Three half bridges on a round motor drive board must shed their heat into four posts below. With the joint's axis as origin, the bridges are centred at x = −38, 0 and 38 mm, y = 33 mm. Each has a gap pad 30 x 18 x 1.5 mm, to be squeezed to 1.2 mm. The board's underside lies 4 mm above the posts' tops, and it has M3 screw holes at (±19, 33) and (±57, 26). The posts are 12 mm across, 62.5 mm from the axis, at 50°, 63°, 117° and 130°, and each takes a countersunk M3 screw from above. A round neck 36 mm across stands on the axis, and motor leads need the space within x = ±21 mm beyond y = 45 mm. An arm has three such boards, so 2400 are needed a year.

The middle bridge is farthest from the posts, so its heat must travel sideways through a thin plate. Over 28 mm, in a strip 23 mm wide and 2.8 mm thick, copper gives 0.028 / (390 x 0.0000644) = 1.1 K/W to each side. Aluminium would give about 2.6.

The pads' squeeze must not depend on how hard someone turns a screw. The plate is therefore cut by laser from 4 mm copper and milled down to 2.8 mm, except for four 6.5 mm bosses under the board's screws. Their 1.2 mm height sets the gap. Each boss is tapped M3 through the full 4 mm, and stands 0.75 mm clear of the pads.

The straight edge at y = 21 mm clears the neck by 3 mm. A cut-out 44 mm wide from y = 44 mm lets the motor leads past, and the outline follows the posts' outer edge. Tin keeps the copper from tarnishing.

CAD program (CadQuery, mm):

```python
"""Heat plate."""

import math
import cadquery as cq

CLEARANCE = {3: 3.4, 4: 4.5, 5: 5.5, 6: 6.6, 8: 9, 10: 11}
SUNK_HEAD = 2.24
BRIDGE_PITCH, BRIDGE_Y = 38, 33  # the arm board's three half bridges
HEAT_T, HEAT_EDGE, HEAT_CUT_OUT = 4, 21, (44, 44)  # the plate over its bosses; y of its straight edge; width and y of the cut-out
HEAT_BOSS_D, HEAT_END_Y = 6.5, 26  # the board is screwed to a boss on each side of each half bridge; the outer two stand nearer the plate's edge
HEAT_POST_D, HEAT_POST_R, HEAT_POST_ANGLES = 12, 62.5, (50, 63, 117, 130)
GAP_PAD_FITTED = 1.2
HEAT_FACE = HEAT_T - GAP_PAD_FITTED


def heat_posts():
    return [(HEAT_POST_R * math.cos(math.radians(angle)), HEAT_POST_R * math.sin(math.radians(angle)))
            for angle in HEAT_POST_ANGLES]


def heat_plate():
    width, y = HEAT_CUT_OUT
    band = (
        cq.Workplane("XY")
        .center(0, HEAT_EDGE + HEAT_POST_R / 2)
        .rect(2 * HEAT_POST_R, HEAT_POST_R)
        .extrude(HEAT_FACE)
    )
    # way for the motor's leads and the pins of their header
    cut_out = (
        cq.Workplane("XY")
        .center(0, y + HEAT_POST_R / 2)
        .rect(width, HEAT_POST_R)
        .extrude(HEAT_FACE)
        .edges("|Z")
        .fillet(3)
    )
    return (
        cq.Workplane("XY")
        .circle(HEAT_POST_R + HEAT_POST_D / 2)
        .extrude(HEAT_FACE)
        .intersect(band)
        .cut(cut_out)
    )


def heat_bosses():
    return [(k * BRIDGE_PITCH, y) for k, y in ((-1.5, HEAT_END_Y), (-0.5, BRIDGE_Y), (0.5, BRIDGE_Y), (1.5, HEAT_END_Y))]


face = cq.Workplane("XY", origin=(0, 0, HEAT_FACE))
boss_top = cq.Workplane("XY", origin=(0, 0, HEAT_T))

result = (
    heat_plate()
    .copyWorkplane(face)
    .pushPoints(heat_bosses())
    .circle(HEAT_BOSS_D / 2)
    .extrude(GAP_PAD_FITTED)
    .copyWorkplane(boss_top)
    .pushPoints(heat_bosses())
    .hole(3)
    .copyWorkplane(face)
    .pushPoints(heat_posts())
    .cskHole(CLEARANCE[3], SUNK_HEAD * 3, 90)
)
```
